A motor shaft drives its encoder through a small floating piece that must take up axes 0.1 mm apart with no rotational play. The shaft ends in a tongue 5.08 mm wide and 3 mm high; the encoder's spindle faces it with an equal tongue at right angles, and the shoulders behind the two tongues are 8.8 mm apart. Shaft and spindle are 16 and 15 mm in diameter. It turns at up to 3000 rpm and 110 °C, transmits the encoder's bearing friction and, at the motor's peak torque, some 0.04 N m that speeds up the encoder's disc, and should load the spindle's small bearings as little as possible; we need 4,000 a year, and the encoder must plug on without tools at the joint.

No play means that the slots must grip the tongues, and low bearing load means that they must grip softly. Each slot is therefore 5.00 mm wide, sprung by 0.08 mm, and cut 5.5 mm deep into a cross only 8 mm long. The two slots run past each other by 3 mm and, with the 8.5 mm bore, leave webs 2.5 mm thick that bend. Their roots have 0.5 mm radii against cracking. The webs are only 5 mm long, so the grip is firmer than it need be: with a modulus of 10 GPa it comes to some 50 N on each flank. The disc's 0.04 N m takes under 4 N at each end of a tongue and opens no play, but with a friction of 0.2 the cross drags on the spindle with some 20 N as it slides.

Glass-filled PPS, in a grade with PTFE, slides on steel and keeps its shape at 110 °C. It grows little more than the tongues, so growth takes less than 0.01 mm of the grip. Above some 90 °C the bent webs also relax, which takes more. The grip that lasts, the remaining side load and the wear have to be tested. If the side load proves too high, slots 6 mm deep would about halve it.

The cross is turned from rod and the slots are milled, since a grip of 0.08 mm is finer than a mould holds. Lead-ins of 0.5 mm let the tongues find the slots. The length leaves 0.8 mm of float between the shoulders, and the tongue tips stay 2.8 mm apart.

CAD program (CadQuery, mm):

```python
"""Coupling cross."""

import cadquery as cq

LEAD_IN = 0.5
CROSS_D = 16
CROSS_BORE = 8.5
CROSS_L = 8
CROSS_SLOT_DEPTH, CROSS_SLOT_R = 5.5, 0.5  # the slots run past each other and leave webs that spring over the tongues
TONGUE_W = 5

flank = [(TONGUE_W / 2 + LEAD_IN, 0), (TONGUE_W / 2, LEAD_IN), (TONGUE_W / 2, CROSS_SLOT_DEPTH)]
slot = (
    cq.Workplane("XZ")
    .polyline(flank + [(-x, z) for x, z in flank[::-1]])
    .close()
    .extrude(CROSS_D, both=True)
    .edges("|Y and >Z")
    .fillet(CROSS_SLOT_R)
)
cross = (
    cq.Workplane("XY")
    .circle(CROSS_D / 2)
    .circle(CROSS_BORE / 2)
    .extrude(CROSS_L)
    .cut(slot)
    .cut(slot.rotate((0, 0, CROSS_L / 2), (1, 1, CROSS_L / 2), 180))
)

result = cross
```
